Two propeller blades swing on upright screws whose lower ends stand in a hub. Something must hold the upper ends too, or the screws bend under the blades' pull.

1. The screws stand 21 mm to each side of the rotor's axis. Their shoulders are 5 f9, so 4.96 to 4.99 mm wide, and stand in 5 mm seats in the hub, placed within a 0.05 mm zone.
2. The hub offers two posts, 6.5 mm wide, at 8.5 mm to each side on the crossing line. An M3 screw goes down through each into the motor.
3. The undersides of the pivot screws' heads lie 3.1 mm above the posts' tops. They must not rest on the new part, or the shoulders won't seat in the hub.
4. Each blade pulls outward with up to 981 N, in opposite directions.
5. It spins at up to 5100 rpm, so it must be symmetrical and light.
6. Any one must fit any hub. 900 a year.

Since the two pulls are opposite, a flat tie between the screws lets them cancel. A 3 mm sheet leaves 0.1 mm under the heads, so the shoulders seat fully in the hub.

The outline is 57 mm long and 26 mm wide at the middle, with a 26 x 8 mm slot in the centre. The weakest section lies beside the M3 holes: 5.6 mm of metal on each side, 34 mm² in all. Even if the plate took the whole 981 N, that would be 29 MPa, very little for 7075.

The outline, slot and 3.4 mm screw holes are laser-cut. A cut edge isn't true enough for the shoulders, so those two 5 mm holes are drilled and reamed in a jig. A 0.05 mm zone like the hub's is too wide for any clamp to fit any hub: the two pitches could differ by 0.1 mm, and a 4.99 mm shoulder's play of 0.01 mm in each hole makes up only 0.02 mm. Before any are made, the zone must be cut to 0.03 mm and the shoulders' holes reamed to 5.02 mm, in both clamp and hub: the pitches then differ by 0.06 mm at most, which a play of at least 0.03 mm in each hole makes up. Tumbling takes off the burrs.

CAD program (OpenSCAD, mm):

```openscad
// Propeller clamp. Ties the heads of both blade screws together, so that the blades' pulls cancel in it.

$fn = 96;

SHOULDER_D = 5;
BLADE_BOLT = 21;
PROP_CLAMP_T = 3;
PROP_HUB_HOLES = [[0, -8.5], [0, 8.5]];
CLEAR_3 = 3.4;
BLADE_BOLTS = [[BLADE_BOLT, 0], [-BLADE_BOLT, 0]];

reamed = true;
eps = 0.01;

module holes(d, at, thickness) {
    for (p = at)
        translate([p[0], p[1], -eps])
            cylinder(d = d, h = thickness + 2 * eps);
}

module slot(length, width, thickness) {
    hull()
        holes(width, [[-(length - width) / 2, 0], [(length - width) / 2, 0]], thickness);
}

module propeller_plate(thickness) {
    middle = [4, 13];
    middle_r = 10;
    end = [BLADE_BOLT + 7.5, 6];
    end_r = 5.5;
    slope = atan2(middle[1] - end[1], end[0] - middle[0]);

    // Each corner's circle touches both edges that meet there.
    middle_centre = [middle[0] - middle_r * tan(slope / 2), middle[1] - middle_r];
    end_centre = [end[0] - end_r, end[1] - end_r * tan((90 - slope) / 2)];

    linear_extrude(thickness)
        hull()
            for (x = [-1, 1], y = [-1, 1]) {
                translate([x * middle_centre[0], y * middle_centre[1]])
                    circle(middle_r);
                translate([x * end_centre[0], y * end_centre[1]])
                    circle(end_r);
            }
}

difference() {
    propeller_plate(PROP_CLAMP_T);
    slot(26, 8, PROP_CLAMP_T);
    holes(CLEAR_3, PROP_HUB_HOLES, PROP_CLAMP_T);
    if (reamed)
        holes(SHOULDER_D, BLADE_BOLTS, PROP_CLAMP_T);
}
```
